Inside a compass housing of 274 mm bore, two blocks carry the outer gimbal axis, one forward and one aft. Take the compass centre as datum. Each block holds a rubber cushion, 17 mm in diameter and 8 mm long, lying on the horizontal axis from 120 to 128 mm out, with a plastic bush inside it. The compass is lowered in from above, cushions already on its pins, and a 42 × 12 × 2 mm keeper with M4 × 10 screws 30 mm apart, 126 mm out, then closes each seat. The pin heads turn up to 119 mm out, and the housing's rim overhangs 12.5 mm above the axis. A bead rolled outward in the wall leaves a hollow behind the block from 11.5 to 26.5 mm below the axis. Two 3 × 8 mm dowels, driven through the 1.5 mm wall 4 mm below the axis and 5.5° to each side, place the block for soldering. Slamming brings 125 N. We need 200 a year, non-magnetic.

Because the compass comes down from above, the seat is open at the top. It is 16 mm wide, so it squeezes the 17 mm cushion, and it flares to 22 mm at the mouth to lead the rubber in.

The block is milled from brass C360 flat bar, 40 mm wide. Its face stands 121 mm out, 2 mm clear of the pin heads, and its back is curved to the wall. The top is 8 mm above the axis, which leaves room under the rim for keeper and screw heads.

The body reaches 27 mm below the axis. The wall's bead stands off its back from 11.5 mm down, so the solder face that counts is 8 + 11.5 = 19.5 mm high and 40 mm wide. The tipping moment is only 125 N × 13 mm = 1.6 Nm, and puts 1625 / (40 × 19.5² / 6) = 0.64 N/mm² on that face, which is little even for soft solder.

The dowel seats are reamed to 2.98 mm for a press fit and end short of the cushion's seat. The M4 threads are 10 mm deep, 15 mm each side of the axis, outside the flare.

The part in CadQuery (millimetres):

```python
"""Gimbal bearing."""

import math
import cadquery as cq

SHEET = 1.5
PITCH = {2.5: 0.45, 4: 0.7, 5: 0.8, 6: 1, 8: 1.25, 10: 1}
DOWEL_D = 3
CHAMBER_R = 138.5
MOUNT_TURN = 5.5
PLAY = 0.05
PIN_HEAD_H = 4
PIN_HEAD_R = 115
BUSH_FLANGE_T = 1
CUSHION_T = 8
BEARING_X, BEARING_W, BEARING_BOTTOM, SEAT_D, SEAT_MOUTH, SEAT_LEAD = 121, 40, -27, 16, 22, 5
BEARING_BACK, BEARING_TOP, BEARING_DOWEL_Z = CHAMBER_R - SHEET - 0.02, SEAT_D / 2, -4
BEARING_DOWEL_DEPTH = 8.5
BEARING_DOWEL_SEAT = DOWEL_D - 0.02
BUSH_R = PIN_HEAD_R + PIN_HEAD_H + PLAY + BUSH_FLANGE_T  # where an outer bush meets its cushion
KEEPER_X = 126
KEEPER_Y = 15
KEEPER_TAP = 10

side_x = math.sqrt(BEARING_BACK**2 - (BEARING_W / 2) ** 2)  # where the sides meet the round back

bearing = (
    cq.Workplane("XY", origin=(0, 0, BEARING_BOTTOM))
    .moveTo(BEARING_X, -BEARING_W / 2)
    .lineTo(side_x, -BEARING_W / 2)
    .threePointArc((BEARING_BACK, 0), (side_x, BEARING_W / 2))
    .lineTo(BEARING_X, BEARING_W / 2)
    .close()
    .extrude(BEARING_TOP - BEARING_BOTTOM)
)

# the cushion drops into a flared seat
seat = (
    cq.Workplane("YZ", origin=(BUSH_R + CUSHION_T, 0, 0))
    .moveTo(-SEAT_MOUTH / 2, BEARING_TOP)
    .lineTo(-SEAT_D / 2, BEARING_TOP - SEAT_LEAD)
    .lineTo(-SEAT_D / 2, 0)
    .threePointArc((0, -SEAT_D / 2), (SEAT_D / 2, 0))
    .lineTo(SEAT_D / 2, BEARING_TOP - SEAT_LEAD)
    .lineTo(SEAT_MOUTH / 2, BEARING_TOP)
    .close()
    .extrude(-CUSHION_T)
)
bearing = bearing.cut(seat)

# dowel holes, square to the round wall
dowel = (
    cq.Workplane("YZ", origin=(CHAMBER_R, 0, BEARING_DOWEL_Z))
    .circle(BEARING_DOWEL_SEAT / 2)
    .extrude(-BEARING_DOWEL_DEPTH)
)
for k in (-1, 1):
    bearing = bearing.cut(dowel.rotate((0, 0, 0), (0, 0, 1), k * MOUNT_TURN))

# blind tapped holes, drilled two pitches deeper
bearing = (
    bearing.copyWorkplane(cq.Workplane("XY", origin=(KEEPER_X, 0, BEARING_TOP)))
    .pushPoints([(0, -KEEPER_Y), (0, KEEPER_Y)])
    .cboreHole(4 - PITCH[4], 4, KEEPER_TAP, KEEPER_TAP + 2 * PITCH[4])
)

result = bearing
```
